A hand-turned rotation stage runs on one crossed roller bearing, sunk in a round aluminium base. This part keeps the bearing's outer ring down on its ledge. Positions are from the bearing axis, heights from the base's top face.

- Outer ring: 41 mm outside, flat on top between 32 and 40 mm diameter, standing 0.15 mm above the base.
- Inner ring: up to 32 mm diameter; it turns and must not be touched.
- Base: four M3 threads at (±17, ±17) mm.
- Four M6 cap screws with 10 mm heads, at (±25, ±12.5) mm, must go in and out with this part fitted.
- A platform turns above, with a recess 58 mm across whose roof is 4.3 mm up. Screw heads 1.65 mm tall must fit under it too.
- Overturning moment: 1.15 N m. Dry laboratory. 500 a year.

The job is a flat clamp with little height above it, so I laser-cut it from 2 mm stainless 304 sheet. With the ring's 0.15 mm and a 1.65 mm screw head, the stack is 3.8 mm, leaving 0.5 mm under the roof.

The 36 mm bore overlaps the outer ring's flat by 2 mm all round and stays 2 mm clear of the inner ring. Because the ring stands proud, the cover bears on it before it can touch the base. At 1.15 N m the ring's edge lifts with about 1150 / 41 = 28 N, which four M3 screws hold easily.

The outside is 56 mm, 1 mm inside the recess wall. Four 11 mm cut-outs, open at the rim, let the M6 heads pass. The narrowest web, between a cut-out and a 3.4 mm screw hole, is about 2 mm, one sheet thickness, which laser cutting handles well.

The model, in OpenSCAD:

```openscad
// Bearing cover. z = 0 is its underside, 0.15 mm above the base's top face.

$fn = 96;

CLEAR_M3 = 3.4;
COUNTERBORE_M6 = 11;
GRID = 25;  // the base's M6 screws are spaced to suit a metric breadboard
LEDGE_D = 36;
COVER_D = 56;
COVER_T = 2;
COVER_SCREW = 17;

module four(x, y) {
    for (sx = [-1, 1], sy = [-1, 1])
        translate([sx * x, sy * y])
            children();
}

module cover() {
    linear_extrude(height = COVER_T)
        difference() {
            circle(d = COVER_D);
            circle(d = LEDGE_D);
            four(GRID, GRID / 2)  // the heads of the mounting screws pass
                circle(d = COUNTERBORE_M6);
            four(COVER_SCREW, COVER_SCREW)
                circle(d = CLEAR_M3);
        }
}

cover();
```
